- Last gear of a robot vacuum's brush drive. It also turns the brush roller, which the owner pulls off without tools.
- Datum: the motor plate's motor side. Plus is away from the roller.
- Driven by a nylon pinion: module 0.7, 13 teeth, shift +0.3, centre distance 13.65 mm, in mesh from +2.4 to +6.9 mm. This stage is 2:1.
- Near bearing: an 8.2 mm bore from −2 to +2 mm. Far bearing: a 4.05 mm bore from +12.4 mm, with its end at +15.5 mm.
- Between +7.4 and +11.9 mm, another gear's teeth pass 2.4 mm from this axis.
- The roller's square socket runs from −3.7 to −12.6 mm. It is narrowest at −7.1 mm, 5.85 mm across. The roller tilts 9 degrees as it comes off.
- 0.07 N m rated, 0.24 N m at peak, 820 rpm, greased.
- 60,000 a year.

Gear, shaft and coupling can be one moulding here, which saves a steel shaft and its joints. Acetal suits it: it slides well in plastic bores and against a nylon pinion.

The 2:1 stage gives 26 teeth, with a shift of −0.3 to hold the centre distance. At peak, the teeth carry 0.24 / 0.0091 = 26 N on a 4.5 mm face.

Toward the roller, an 8 mm journal fills the near bearing. On the other side the neighbouring gear leaves only 2.4 mm of radius, so that journal is 3.9 mm across and clears the teeth by about 0.5 mm.

The peg is 5.6 mm square at its root and tapers by 2 degrees a side, so that the tilting roller slips off. At the socket's waist it is 5.3 mm across. There, 240 / (0.208 × 5.3³) gives about 8 MPa in torsion, before allowing for the bore.

That 2.4 mm bore runs up through peg and journal, and the gear's far face is recessed to a 2 mm web. Both keep thick sections from sinking.

The part in CadQuery (millimetres):

```python
"""Roller gear."""

from math import acos, cos, degrees, pi, radians, sin, tan
import cadquery as cq

LEVELS = (2.4, 7.4)
FACE_W = 4.5
ROLLER_WHEEL = (0.7, 26, -0.3)
BACKLASH = 0.16  # of the module, in each mesh
WEB_T = 2  # of the wheels
PEG_W = 5.6


def polar(r, angle):
    return r * cos(radians(angle)), r * sin(radians(angle))


def post(d, z0, z1, lean):
    """A round boss or hole, d across at z0."""
    length = abs(z1 - z0)
    return cq.Solid.makeCone(
        d / 2, d / 2 - length * tan(radians(lean)), length,
        cq.Vector(0, 0, z0), cq.Vector(0, 0, 1 if z1 > z0 else -1),
    )


def tip_radius(gear):
    module, count, shift = gear
    return module * (count / 2 + 1 + shift)


def teeth(gear):
    """The outline of an involute spur gear of 20 degrees, with a tooth on its x axis."""
    module, count, shift = gear
    pressure = radians(20)
    base, root, tip = module * count / 2 * cos(pressure), module * (count / 2 - 1.25 + shift), tip_radius(gear)
    middle = (base + tip) / 2

    def involute(a):
        return tan(a) - a

    def half(r):
        return degrees(
            (pi / 2 + 2 * shift * tan(pressure) - BACKLASH / 2) / count
            + involute(pressure) - involute(acos(min(base / r, 1)))
        )

    profile = cq.Workplane("XY").moveTo(*polar(root, half(root) - 360 / count))
    for k in range(count):
        a = 360 * k / count
        profile = (
            profile
            .lineTo(*polar(root, a - half(root)))
            .lineTo(*polar(base, a - half(base)))
            .threePointArc(polar(middle, a - half(middle)), polar(tip, a - half(tip)))
            .lineTo(*polar(tip, a + half(tip)))
            .threePointArc(polar(middle, a + half(middle)), polar(base, a + half(base)))
            .lineTo(*polar(root, a + half(root)))
        )
    return profile.close()


def lightening(gear, hub):
    """The ring that is cored out of a wheel's free face, down to a web."""
    outer = gear[0] * (gear[1] / 2 - 1.25 + gear[2]) - 1.7
    return (
        cq.Workplane("XZ")
        .polyline([(hub, FACE_W + 1), (outer, FACE_W + 1), (outer - 0.2, WEB_T), (hub + 0.2, WEB_T)])
        .close()
        .revolve(360, (0, 0), (0, 1))
    )


ROLLER_STUB_END, PEG_END = 15.4, -10.9  # from the motor's face; from the gear's


def make_roller_gear():
    """The last gear of the roller's drive, with its two journals and the square peg that turns the roller.

    Its face toward the roller lies on z = 0, which is +2.4 mm from the brief's datum; plus is the same way."""
    peg = (
        cq.Workplane(cq.Plane((0, 0, -4.6), (1, 0, 0), (0, 0, -1)))
        .placeSketch(cq.Sketch().rect(PEG_W, PEG_W).vertices().fillet(0.5))
        .extrude(-4.6 - PEG_END, taper=2)
    )
    return (
        teeth(ROLLER_WHEEL)
        .extrude(FACE_W)
        .union(cq.Workplane(obj=post(8, 0, -4.6, 0.5)))
        .union(peg)
        .union(cq.Workplane(obj=post(3.9, FACE_W, ROLLER_STUB_END - LEVELS[0], 0.5)))
        .cut(lightening(ROLLER_WHEEL, 3))
        .cut(cq.Workplane(obj=post(2.4, PEG_END, FACE_W - 2, 0.5)))
    )


result = make_roller_gear()
```
